- Holds a pneumatic cylinder on a hollow frame tie. The cylinder pushes a locking pin through the tie into a parked carriage.
- Datum: the cylinder's axis, square to the tie's outer face.
- Cylinder, ISO 15552, 40 mm bore: front face 54 mm square, four M6 threads on a 38 mm square, centring spigot 35 mm across and 22 mm long.
- Tie: flat outer face about 136 mm high, with a 70 mm hole on the axis. Four M8 threads lie at ±50 mm along the tie and ±25 mm in height.
- Cylinder and pin go in and come out from outside as one unit.
- Load: 750 N along the axis, either way. The pin has its own guide bush for the carriage's weight.
- Indoor, dusty. 40 a year.

The cylinder has to be joined to the flange before either reaches the tie, so the two sets of screws work from opposite sides. The cylinder's M6 screws have their heads on the tie side. They lie 27 mm from the axis, and with 10 mm heads they stay inside the tie's 70 mm hole. Four M8 screws then go in from outside, clear of the 54 mm cylinder.

A laser-cut plate of S235, 130 x 80 x 10 mm, does this without folding or milling. The 35.5 mm middle hole centres the spigot with 0.5 mm of play. With 10 mm of plate, an M6 x 20 screw still has 10 mm of thread in the cylinder. The 750 N load hardly stresses it. It stays a loose piece, so it is zinc-plated, not painted with the frame.

The part in CadQuery (millimetres):

```python
"""Lock flange."""

import cadquery as cq

CLEAR = {4: 4.5, 5: 5.5, 6: 6.6, 8: 9, 10: 11, 12: 13.5, 16: 17.5, 20: 22}  # ISO 273 clearance holes
RAM_40_BOLTS, RAM_40_SPIGOT = 38, 35  # ISO 15552 cylinders
LOCK_FLANGE, LOCK_FLANGE_BOLTS = 10, (100, 50)

result = (
    cq.Workplane("XY")
    .box(130, 80, LOCK_FLANGE)
    .edges("|Z")
    .fillet(6)
    .faces(">Z")
    .workplane(origin=(0, 0, 0))
    .hole(RAM_40_SPIGOT + 0.5)
    .rarray(RAM_40_BOLTS, RAM_40_BOLTS, 2, 2)
    .hole(CLEAR[6])
    .rarray(*LOCK_FLANGE_BOLTS, 2, 2)
    .hole(CLEAR[8])
)
```
